- Needed: 1,040 a year, 26 in each helicopter frame.
- Gives an M6 screw a firm thread in a thin-walled steel tube, 25 mm square with 1.5 mm walls, without squeezing the tube.
- Passes square through both walls, its ends level with the tube's outer faces, and stays there for good.
- At several places one bracket is screwed on from above and another from below, on the same axis. There the screws reach up to 10 mm into each end.
- Worst pull on one screw: about 1 kN, from a loaded spray can in a hard landing.
- Outdoors, with vibration from two engines.

Two screws can meet on one axis, so the thread runs right through. Together they use at most 20 of the 25 mm and can't touch.

The sleeve is turned from S355 bar, which welds to the frame tube without special filler. At 11 mm outside it leaves 2.5 mm of steel around the M6 thread, or 67 mm² of section. The 1 kN pull gives only 15 MPa there, so tightening loads it far more than flight does.

Both ends have a 1 mm chamfer. The weld lies in that groove and can be dressed flush, so brackets still sit flat. The two ends are alike, and the welder can't put it in the wrong way round.

The part in FreeCAD (millimetres):

```python
"""Tapped sleeve."""

import FreeCAD as App
import Part
from FreeCAD import Vector

TUBE = 25
TAPPED_D = 11


def tapped_sleeve_blank():
    blank = Part.makeCylinder(TAPPED_D / 2, TUBE)
    rims = [e for e in blank.Edges if isinstance(e.Curve, Part.Circle)]
    return blank.makeChamfer(1, rims)


hole = Part.makeCylinder(3, TUBE + 2, Vector(0, 0, -1))
sleeve = tapped_sleeve_blank().cut(hole)

result = sleeve
Part.show(result)
```
